Fingers and work pass right over this cover, which keeps chips out of a gripper's wedge chamber. Its datum is the gripper's axis on the aluminium top face.

- Three jaws at 90, 210 and 330°. Their finger pads are 7.7 mm wide and 3 mm high, with inner ends at radius 14.3 when closed; fingers lie across them.
- When the jaws open, their tails retreat to radius 11 and must stay covered.
- The wedge rises to 0.3 mm below the face.
- Threads: six M2.5, in pairs at 30, 150 and 270°, 13.8 mm out and 6.9 mm to each side.
- Spring posts: they slip into three pockets in the top face, 5 mm across, at radius 13.3 in the same directions.
- Mounting screws with 7 mm heads at radius 21, in those directions too, must stay reachable.
- 600 a year, in dry cells; chips are wiped off it.

A flat plate does this job. It is laser-cut from 2 mm stainless 304, which needs no coating that chips could scratch, then countersunk, tumbled and polished.

At 2 mm it stays 1 mm below the finger pads and still holds the 1.4 mm deep countersinks, so the M2.5 heads do not stand in the fingers' way.

Three notches, 8.6 mm wide, clear the pads by 0.45 mm a side. They end at radius 12: 2.3 mm inside the closed pads, and 1 mm beyond the open jaws' tails, so the chamber stays covered in both positions.

The sides toward the mounting screws lie 17 mm from the axis, just short of the heads at 17.5. Three 5 mm holes let the spring posts through. Outer corners are rounded to 2 mm.

The part in FreeCAD (millimetres):

```python
"""Top cover."""

import math

import FreeCAD as App
import Part
from FreeCAD import Vector

ARMS = (90, 210, 330)
FLATS = (30, 150, 270)
POST_R = 13.3
POST_D = 5
COVER_T, COVER_FLAT_R, COVER_ARM_R, COVER_ROUND = 2, 17, 16.5, 2
COVER_NOTCH_R, COVER_NOTCH_W, COVER_NOTCH_ROUND = 12, 8.6, 1
COVER_SCREW_R, COVER_SCREW_SPAN = 13.8, 13.8
COVER_HOLE = 2.9
COVER_SINK = 5.7


def at(angle, r, side=0.0):
    """The point r along the direction angle, and side to the left of it."""
    a = math.radians(angle)
    return Vector(r * math.cos(a) - side * math.sin(a), r * math.sin(a) + side * math.cos(a), 0)


def corners(plate, *points):
    """The plate's upright edges that lie as far from the axis as one of the points."""
    return [
        e
        for e in plate.Edges
        if abs(e.CenterOfMass.z - COVER_T / 2) < 1e-4
        and any(abs(math.hypot(e.CenterOfMass.x, e.CenterOfMass.y) - math.hypot(*p)) < 1e-4 for p in points)
    ]


def three_arms(*half):
    """Corner points round all three arms, from the (r, side) points of one half arm, tip first."""
    return [at(arm, r, side) for arm in ARMS for r, side in [(r, -s) for r, s in half[::-1]] + list(half)]


COVER_SCREWS = [at(flat, COVER_SCREW_R, side * COVER_SCREW_SPAN / 2) for flat in FLATS for side in (-1, 1)]


def cover_plate():
    corner = (COVER_ARM_R, (COVER_FLAT_R - COVER_ARM_R * math.cos(math.radians(60))) / math.sin(math.radians(60)))
    points = three_arms(corner)
    plate = Part.Face(Part.makePolygon(points + points[:1])).extrude(Vector(0, 0, COVER_T))
    plate = plate.makeFillet(COVER_ROUND, corners(plate, corner))
    notch = Part.makeBox(COVER_ARM_R, COVER_NOTCH_W, COVER_T, Vector(COVER_NOTCH_R, -COVER_NOTCH_W / 2, 0))
    plate = plate.cut([notch.rotated(Vector(0, 0, 0), Vector(0, 0, 1), arm) for arm in ARMS])
    return plate.makeFillet(
        COVER_NOTCH_ROUND,
        corners(plate, (COVER_NOTCH_R, COVER_NOTCH_W / 2), (COVER_ARM_R, COVER_NOTCH_W / 2)),
    )


holes = [Part.makeCylinder(POST_D / 2, COVER_T, at(flat, POST_R)) for flat in FLATS]
sink_depth = (COVER_SINK - COVER_HOLE) / 2  # 90 degree countersink
for p in COVER_SCREWS:
    hole = Part.makeCylinder(COVER_HOLE / 2, COVER_T, p)
    sink = Part.makeCone(COVER_HOLE / 2, COVER_SINK / 2, sink_depth, p + Vector(0, 0, COVER_T - sink_depth))
    holes += [hole, sink]

cover = cover_plate().cut(holes)

result = cover
Part.show(result)
```
